Each of a breaker's two terminals needs a clamp body that rides on an M5 x 0.8 screw. The screw's tip pushes on the front of a fixed copper strip, 8 x 1.2 mm, and the body is drawn forward 7 mm to press the wire against the strip's back.

Depths from the strip's front face:
- Wire mouth in the case: 1.3 to 8.2 mm behind, 6.7 mm wide.
- Rear wall of the pocket: 10.45 mm behind.
- Underside of the screw head: 12.5 mm in front.

The pocket is 13.2 mm wide. From the screw axis it reaches 5.4 mm towards the mouth and 5.1 mm away from it. At the seat of the strip's end, from 1.4 mm in front of the strip's front face to 2.6 mm behind it, only 4.7 mm is free towards the mouth. Between 1.7 and 4.8 mm on the mouth side, the rear wall has an opening 6 mm wide, with free room to 14.6 mm.

Wires are 1 to 16 mm² copper, and none may slip in behind the closed clamp. Tightening to 2.5 N m gives about 2.5/(0.2 x 0.005) = 2,500 N. Indoors; 2 million a year.

The wire touches the copper strip directly, so this body only has to pull, and steel will do. It is stamped from 2 mm DC01 and folded into a loop, 8.8 x 8.8 mm inside. That gives the strip 0.4 mm on each side and lets the floor open 0.2 mm beyond the mouth.

The loop's ends lap in front. Together they give 4 mm, or five turns of M5 thread; a single layer would give two and a half. The inner lap stops 1 mm short of the side wall to clear the bend there.

A tail, 5.2 mm wide, is bent rearwards from the floor and moves with it. With the clamp drawn right up to the bare strip it leaves 1 mm of the mouth open behind it, too little for a 1 mm² wire, which is 1.1 mm thick.

Freeing the tail narrows the floor to 6 mm. That is the weak spot, to be tested at full torque. Held by the side walls and loaded in the middle by a thin wire, it sees 2,500 x 8.8/8 = 2,750 N mm. Plain DC01 yields at 280 MPa at most and folds at 280 x 6 x 2²/4 = 1,680 N mm. So the floor depends on case hardening, which must bring its section to about 460 MPa and can't be left out. Done after tapping, it also protects the thread from wear, and zinc keeps off rust.

CAD program (CadQuery, mm):

```python
"""Cage. Folded shut, and tapped M5 through its two lapped ends.

X runs rearwards from the floor's wire side, which stands 8.4 mm behind the strip's front face when the clamp is open.
Z runs towards the wire mouth from the body's mid-height; the screw axis lies at Z = 0.25.
END and WELL are the distances of the case's end and of the screw axis from the breaker's middle.
"""

import cadquery as cq

END = 39
WELL = 32.3
CAGE_W = 8.8
CAGE_L = 8.8
CAGE_H = 9.5
CAGE_T, CAGE_R = 2, 1  # its two laps hold five turns of thread
CAGE_Y = END - 2.2 - CAGE_H / 2
CAGE_SIDE, INNER_LAP, OUTER_LAP = (CAGE_W + CAGE_T) / 2, -CAGE_L - CAGE_T / 2, -CAGE_L - 1.5 * CAGE_T - 0.05
CAGE_OUTSIDE = [(INNER_LAP - CAGE_T / 2, CAGE_W / 2 - CAGE_R), (INNER_LAP - CAGE_T / 2, -CAGE_W / 2 - CAGE_T),
                (CAGE_T, -CAGE_W / 2 - CAGE_T), (CAGE_T, CAGE_W / 2 + CAGE_T),
                (OUTER_LAP - CAGE_T / 2, CAGE_W / 2 + CAGE_T), (OUTER_LAP - CAGE_T / 2, -CAGE_SIDE)]
CAGE_INSIDE = [(-CAGE_L, CAGE_W / 2 - CAGE_R), (-CAGE_L, -CAGE_W / 2), (0, -CAGE_W / 2), (0, CAGE_W / 2),
               (OUTER_LAP + CAGE_T / 2, CAGE_W / 2), (OUTER_LAP + CAGE_T / 2, -CAGE_SIDE)]
GUARD_W, GUARD_L, GUARD_ROOT = 5.2, 6, 1.25  # a tail of the floor shuts the mouth behind the rising cage
GUARD_OUTSIDE = [(0, 0), (0, CAGE_H / 2), (GUARD_L, CAGE_H / 2)]
GUARD_INSIDE = [(CAGE_T, 0), (CAGE_T, CAGE_H / 2 - CAGE_T), (GUARD_L, CAGE_H / 2 - CAGE_T)]
SCREW_D = 5


def round_corners(body, corners, radius):
    """Fillet the upright edges that stand at these corners."""
    uprights = body.edges("|Z")
    edges = [uprights.edges(cq.selectors.NearestToPointSelector((x, y, 0))).val() for x, y in corners]
    return body.newObject(edges).fillet(radius)


def strip(outside, inside, thickness, radius, width):
    """A bent strip between the two sides of its section, with that inside radius."""
    piece = cq.Workplane("XY").polyline(outside + inside[::-1]).close().extrude(width / 2, both=True)
    piece = round_corners(piece, outside[1:-1], radius + thickness)
    return round_corners(piece, inside[1:-1], radius)


mouth = (
    cq.Workplane("XY", origin=(-CAGE_R, 0, GUARD_ROOT))
    .box(CAGE_L, 2 * CAGE_W, CAGE_H, centered=(False, True, False))
)
guard = strip(GUARD_OUTSIDE, GUARD_INSIDE, CAGE_T, CAGE_R, GUARD_W).rotate((0, 0, 0), (1, 0, 0), 90)
screw = (
    cq.Workplane("YZ", origin=(INNER_LAP, 0, WELL - CAGE_Y))
    .circle(SCREW_D / 2)
    .extrude(2 * CAGE_T, both=True)
)

result = (
    strip(CAGE_OUTSIDE, CAGE_INSIDE, CAGE_T, CAGE_R, CAGE_H)
    .cut(mouth)
    .union(guard)
    .cut(screw)
)
```
